- Holds a 0.65 kg laser seam sensor beside a robot's welding torch and keeps welding current away from it.
- Origin: the torch's axis. The torch has a round holder of 50 mm diameter, free over 60 mm of its length. It has one 6 mm radial hole for orientation, on the −x side.
- The bent torch neck beyond it is 26 mm thick.
- The sensor's mounting face is parallel to the axis at y = 46 mm, with a 2 mm spatter shield in front of it. Its two M5 threads are at x = 42 and 58 mm.
- The sensor must return to the same angle after removal.
- Load: up to about 3 g in a stop. Heat, spatter, up to 500 A nearby.
- 60 a year.

Insulation rules out metal, and arc heat would soften common thermoplastics. Phenolic laminate insulates, keeps its shape when hot and mills cleanly. At 60 a year a mould wouldn't pay.

- The clamp is a 20 mm thick closed ring with a 50.1 mm bore. It slips over the neck, so there is no split to weaken it. The wall is 7 mm at its thinnest.
- On the −x side the wall is 12 mm, enough for an M6 thread. A 12 mm set screw reaches 2 mm into the holder's hole and fixes both angle and height.
- The sensor side is flat at y = 44 mm, which leaves 2 mm for the shield.
- A tab, 12 mm thick, reaches out to x = 68 mm. Two M5 screws pass it from behind, where a key has room beside the ring.
- At 3 g the sensor pulls with 0.65 × 3 × 9.81 = 19 N, little for these sections.

CAD program (build123d, mm):

```python
"""Sensor clamp."""

from collections import namedtuple
from functools import cache
from build123d import *

HOME = Location()
FLIP = Rot(180, 0, 0)
ALONG_X = Location(Plane.YZ)
ALONG_Y = Rot(-90, 0, 0)
UPRIGHT = Rot(90, 0, 0)


class Screws:
    """One pattern of screws on each of the frames. A place is under the head, z pointing out; grip is what the screw passes before its thread."""

    def __init__(self, size, length, grip, pattern, *frames):
        self.size, self.length, self.grip, self.pattern, self.frames = size, length, grip, pattern, frames or (HOME,)
        self.places = [frame * p for frame in self.frames for p in pattern]

    def seen_from(self, frame):
        return self.pattern if frame is None else [frame.inverse() * self.frames[0] * p for p in self.pattern]


Metric = namedtuple("Metric", "pitch hole sink head key")
METRIC = {3: Metric(0.5, 3.4, 6.5, 5.5, 2.5), 4: Metric(0.7, 4.5, 8, 7, 3), 5: Metric(0.8, 5.5, 10, 8.5, 4), 6: Metric(1, 6.6, 11, 10, 5),
          8: Metric(1.25, 9, 15, 13, 6), 10: Metric(1.5, 11, 18, 16, 8), 12: Metric(1.75, 13.5, 20, 18, 10), 14: Metric(2, 15.5, 24, 21, 12),
          16: Metric(2, 17.5, 26, 24, 14), 20: Metric(2.5, 22, 40, 30, 17), 30: Metric(1.5, 33, 50, 45, 22)}
LEAD_IN = 0.5
SLIDE_X = 2450
J1, J2, J3, J4, J5, J6 = -29, 67, -57, -6, 83, -60
SHOULDER_DROP, SHOULDER_OUT, UPPER_LENGTH, ELBOW_OFFSET, FORE_LENGTH, FLANGE_OUT = 480, 160, 760, 200, 1075, 110
SEAT_T = 5
Guide = namedtuple("Guide", "width height block_w block_l block_h gap pitch")
GUIDE_35 = Guide(34, 29, 70, 112, 55, 7.5, 80)
PLATE_T = 40
BOOM_Z = 3155
GUIDE_PAD_T = 15
PAD_Z = BOOM_Z - GUIDE_PAD_T
GUIDE_Z = PAD_Z - SEAT_T
SLIDE_Z = GUIDE_Z - GUIDE_35.block_h - PLATE_T
SLIDE = Pos(SLIDE_X, 0, SLIDE_Z)
TURRET = SLIDE * Rot(0, 0, J1)
SHOULDER_AT = Pos(SHOULDER_OUT, 0, -SHOULDER_DROP) * ALONG_Y
SHOULDER = TURRET * SHOULDER_AT
UPPER = SHOULDER * Rot(0, 0, 90 + J2)
UPPER_END = Pos(UPPER_LENGTH, 0, 0)
ELBOW_AT = Pos(0, -ELBOW_OFFSET, 0)
ELBOW = UPPER * UPPER_END * Rot(0, 0, J3 - 90) * ELBOW_AT.inverse()
FORE = ELBOW * Rot(J4, 0, 0)
WRIST_AT = Pos(FORE_LENGTH, 0, 0)
FORK_END = FORE * WRIST_AT
WRIST = FORK_END * Rot(0, 0, J5)
HAND = WRIST * ALONG_X
SPINDLE = HAND * Rot(0, 0, J6)
TOOL = SPINDLE * Pos(0, 0, FLANGE_OUT)
HOLDER_D = 50
SENSOR_CLAMP_Z, SENSOR_CLAMP_T, SENSOR_CLAMP_BACK, SENSOR_FACE, SHIELD_T = 134, 20, 37, 44, 2
SENSOR_CLAMP = TOOL * Pos(0, 0, SENSOR_CLAMP_Z)
SENSOR_SCREWS = Screws(5, 25, 12 + SHIELD_T, [Pos(x, SENSOR_FACE - 12, SENSOR_CLAMP_T / 2) * UPRIGHT for x in (42, 58)], SENSOR_CLAMP)
CUT = Mode.SUBTRACT


def each(at):
    return at if isinstance(at, (list, tuple)) else [at]


def outline(points):
    """A face through (x, y) corners; (x, y, r) is rounded."""
    face = Face(Wire.make_polygon([p[:2] for p in points]))
    for x, y, r in (p for p in points if len(p) > 2 and p[2]):
        face = face.fillet_2d(r, [face.vertices().sort_by_distance((x, y, 0))[0]])
    return face


def prism(face, z0, z1):
    return Solid.extrude(Pos(0, 0, z0) * face, (0, 0, z1 - z0))


def cylinder(d, z0, z1):
    return Solid.make_cylinder(d / 2, abs(z1 - z0), Plane((0, 0, min(z0, z1))))


def spun(profile):
    """A solid about z from (radius, z) corners."""
    return Solid.revolve(UPRIGHT * outline(profile), 360, Axis.Z)


def put_on(solid, at=HOME, mode=Mode.ADD):
    add([place * solid for place in each(at)], mode=mode, clean=False)


def slab(face, z0, z1, at=HOME, mode=Mode.ADD):
    if isinstance(at, Location):
        extrude(at * Pos(0, 0, z0) * face, z1 - z0, dir=Plane(at).z_dir, mode=mode)
    else:
        put_on(prism(face, z0, z1), at, mode)


def bore(d, z0, z1, at=HOME):
    put_on(cylinder(d, z0, z1), at, CUT)


def turned(profile, at=HOME, mode=Mode.ADD):
    put_on(spun(profile), at, mode)


def seat(d, depth, at=HOME):
    """A bore from the face z = 0 down, with its lead-in."""
    turned([(0, 0), (d / 2 + LEAD_IN, 0), (d / 2, -LEAD_IN), (d / 2, -depth), (0, -depth)], at, CUT)


def clearance(screws, frame=None, sink=0):
    """The holes that these screws pass, counterbored by sink."""
    bore(METRIC[screws.size].hole, -screws.grip, 0, screws.seen_from(frame))
    if sink:
        bore(METRIC[screws.size].sink, 0, sink, screws.seen_from(frame))


CLAMP_SET_SCREW = Pos(0, 0, SENSOR_CLAMP_T / 2) * Rot(0, -90, 0) * Pos(0, 0, SENSOR_CLAMP_BACK - 2)  # its tip stands in a hole of the holder, and clocks the sensor


def sensor_clamp_outline():
    r = HOLDER_D / 2 + 7
    return outline([(-SENSOR_CLAMP_BACK, -r, 12), (r, -r, 12), (r, SENSOR_FACE - 12, 5), (68, SENSOR_FACE - 12, 2), (68, SENSOR_FACE, 2), (-SENSOR_CLAMP_BACK, SENSOR_FACE, 6)])


@cache
def make_sensor_clamp():
    with BuildPart() as clamp:  # insulates the sensor from the welding current
        slab(sensor_clamp_outline(), 0, SENSOR_CLAMP_T)
        seat(HOLDER_D + 0.1, SENSOR_CLAMP_T, FLIP)
        bore(6, -16, 2, CLAMP_SET_SCREW)
        clearance(SENSOR_SCREWS)
    return clamp.part


result = make_sensor_clamp()
```
